- Carries three poles and their drive beneath the 3 mm roof of a breaker's box, 874 x 224 mm inside.
- x runs right from the middle pole, y back from the pole row; depths are below the roof.
- Poles at x = 0 and ±340: four M10 bolts on a 120 mm circle at 45°, and a 48.8 mm guide through the middle.
- Mechanism: M8 screws at x = -234, -212, -76 (y = -69) and -234, -212, -90 (y = 48); 6 mm dowels at x = -190, -112 (y = 48).
- Crank pivots: 29 mm right of each pole, 82 mm deep, 1,900 N down.
- Opening stop: x = 296, 124 mm deep, 2,100 N average along x.
- Closing spring's lug: x = -377, y = 80, 40 mm wide, 1,810 N.
- Keep clear: gear at x = -125, y = -60 to -50, 7 mm deep; roof nuts at x = 132 and 208, y = -75 and 97.
- 2,000 a year; damp air.

The opening stop sets the thickness. It hangs 120 mm below the plate's middle: 2,100 N x 120 mm = 250 N m. If the free span beside it took all of that, 114 x 8 mm would see 250,000 / 1,216 mm³ = 206 MPa, under the 235 MPa yield. At 6 mm it would be 366 MPa. The roof and pole bases take a share, which leaves room for the blow's peak; that is to be tested.

The main strip is 800 x 114 mm. That leaves about 5 mm beyond the pole bolts' heads and stays clear of the roof nuts. Ears reach out only where something hangs: two in front for the mechanism's screws and one behind for the closing spring's lug. A notch 8 mm deep lets the gear pass.

The guides pass through 49 mm holes with 0.2 mm of play. M8 threads are cut straight into the plate, and two reamed holes take the dowels.

It is a flat outline with many holes, so it is laser cut. S235 welds readily to the brackets below, and zinc follows the welding.

The part in FreeCAD (millimetres):

```python
"""Deck. y = 0 lies 15 mm behind the pole row; z runs up from the plate's underside to the roof."""

import math

import FreeCAD as App
import Part
from FreeCAD import Vector


def polar(radius, angle, about=(0, 0)):
    return (about[0] + radius * math.cos(math.radians(angle)), about[1] + radius * math.sin(math.radians(angle)))


CLEAR = {2.5: 3, 3: 3.4, 4: 4.5, 5: 5.5, 6: 6.6, 8: 9, 10: 11, 12: 13.5}
CAM_AT = (-125, 140)
PITCH, POLE_Y = 340, -15
POLE_XS = [-PITCH, 0, PITCH]
POLE_BOLTS = [polar(60, 45 + 90 * k) for k in range(4)]
DECK_T, DECK_END, DECK_HALF = 8, 400, 57
POT_GUIDE_D = 49
FRONT_FLANGES = [(-246, -200), (-90, -62)]
FRAME_BOLTS = [(x, -84) for x in (-234, -212, -76)] + [(x, 33) for x in (-234, -212, -90)]
FRAME_DOWELS, FRAME_DOWEL = [(x, 33) for x in (-190, -112)], (6, 16)
CLOSING_EYE = (-347, 172)


def rounded_plate(x, y, width, height, radius):
    """A plate of the deck's thickness, centred on (x, y), with rounded corners."""
    plate = Part.makeBox(width, height, DECK_T, Vector(x - width / 2, y - height / 2, 0))
    corners = [e for e in plate.Edges if e.BoundBox.ZLength > DECK_T / 2]
    return plate.makeFillet(radius, corners)


def hole(x, y, diameter):
    return Part.makeCylinder(diameter / 2, DECK_T, Vector(x, y, 0))


deck = rounded_plate(0, POLE_Y, 2 * DECK_END, 2 * DECK_HALF, 10)
lugs = []
for left, right in FRONT_FLANGES:
    # ears for the mechanism's front plate
    lugs.append(rounded_plate((left + right) / 2, POLE_Y - DECK_HALF, right - left, 48, 8))
lugs.append(rounded_plate(CLOSING_EYE[0] - 10, POLE_Y + DECK_HALF, 66, 96, 6))  # and for the spring lug
deck = deck.multiFuse(lugs).removeSplitter()

cuts = [rounded_plate(CAM_AT[0], POLE_Y - DECK_HALF, 60, 16, 4)]  # clears the gear
for x in POLE_XS:
    cuts.append(hole(x, POLE_Y, POT_GUIDE_D))
    for dx, dy in POLE_BOLTS:
        cuts.append(hole(x + dx, POLE_Y + dy, CLEAR[10]))
for x, y in FRAME_BOLTS:
    cuts.append(hole(x, y, 8))  # tapped M8
for x, y in FRAME_DOWELS:
    cuts.append(hole(x, y, FRAME_DOWEL[0]))
deck = deck.cut(cuts)

result = deck
Part.show(result)
```
